A lift-off work carrier has a bent-rod handle on each side. This piece joins one handle to the carrier's edge; 120 are needed a year.

- Carrier edge: flat, 12 mm high and 270 long, with M4 threads at 60 mm either side of the middle, at mid-height.
- Handle: 10 mm rod whose two ends meet the piece squarely, 180 mm apart, at mid-height. Each end has an M4 thread along its axis, so it can only be screwed on from the carrier's side.
- The hand pulls up 50 mm outside the piece. Allow 50 N per handle: half of 5 kg, doubled for a jerk.
- Nothing may stand above or below the carrier's edge.
- Bare hands touch it all day.

The handle's screws must enter from a side that disappears once the carrier is in place, so there are two stages. First the handle is screwed to the strip from behind, through countersunk holes at ±90 mm. Then the strip goes on the carrier with two screws from outside at ±60 mm, between the handle's legs.

Countersinks let the strip lie flat. At 5 mm thick it keeps 2.75 mm of straight hole behind each 2.25 mm cone. It's 12 mm high, flush with the carrier, and 210 mm long, 15 mm past each handle hole.

The pull makes 50 × 55 = 2,750 N mm at the carrier's edge. Over the 6 mm from screw to upper edge, shared by two screws, that is about 230 N each, little for M4.

It's milled from 6061-T6, tumbled to take the edges off for the hand, and anodised.

The part in CadQuery (millimetres):

```python
"""Handle strip."""

import cadquery as cq

CLEAR = {3: 3.4, 4: 4.5, 5: 5.5, 6: 6.6, 8: 9, 10: 11}
CARRIER_T = 12
HANDLE_SPAN = 180
STRIP_T, STRIP_L, STRIP_SCREW_Y = 5, 210, 60


result = (
    cq.Workplane("ZY")
    .rect(CARRIER_T, STRIP_L)
    .extrude(-STRIP_T)
    .pushPoints([(0, -HANDLE_SPAN / 2), (0, HANDLE_SPAN / 2)])
    .cskHole(CLEAR[4], 9, 90)
    .pushPoints([(0, -STRIP_SCREW_Y), (0, STRIP_SCREW_Y)])
    .hole(CLEAR[4])
)
```
